- Outer seal of a robot joint's turning gap; it also presses a sliding ring onto the housing.
- Datum: the flange's face, z = 0.
- The sliding ring's band is 112.4 mm across. Its lip has its back at z = 3.2 and reaches out to 117.4 mm.
- Flange and housing are 118 mm across; the part should end flush with them.
- It turns with the flange and the sliding ring, so nothing rubs on it.
- It must follow some wear of the lip, and go on over an assembled arm.
- Splashes, dust and traces of grease.
- 3,000 a year.

A closed ring leaves no seam for water, but it has to be stretched over the link, so it must be rubber; NBR stands the grease. The section is a plain rectangle, which means rings can be cut off a tube with no mould.

Its sizes come from how much it should be strained. The bore is 111.8 mm, 0.6 under the band, so it grips without any bond. The width is 3.7 mm for a space of 3.2: squeezed by a seventh, it seals on the flange and keeps pushing the lip as that wears. The outside is cut at 116.7 mm and grows to about 117.3 as the ring is stretched on. Rubber keeps its volume, so the squeeze from 3.7 to 3.2 mm pushes the outside on to about 118, flush with flange and housing. Cut at 117.4 mm, which allows for the stretch alone, it would end at about 118.8 and stand 0.4 mm proud all round.

The part in FreeCAD (millimetres):

```python
"""Large flat ring. Stretched over the PTFE ring's band, and squeezed by a seventh between its lip and the flange. It turns with both, and presses the lip onto the housing."""

import FreeCAD as App
import Part
from FreeCAD import Vector

WASHER = {3: (7, 0.5), 4: (9, 0.8), 8: (16, 1.6)}
r = 59
front = 7
flange_t = 3
m = 4
link_r = 50
RING_WALL = 1.6
RING_LIP = 0.8
RING_STRETCH = 0.6
RING_SQUEEZE = 0.5
RING_SWELL = 0.7  # the squeeze pushes the outside out by this
gap = front - flange_t
ring_bore = 2 * link_r + WASHER[m][0] + 0.2
seal_d = ring_bore + 2 * RING_WALL
seal_w = gap - RING_LIP + RING_SQUEEZE

bore = seal_d - RING_STRETCH
d = 2 * r - RING_STRETCH - RING_SWELL
length = seal_w

piece = Part.makeCylinder(d / 2, length)
piece = piece.cut(Part.makeCylinder(bore / 2, length))

result = piece
Part.show(result)
```
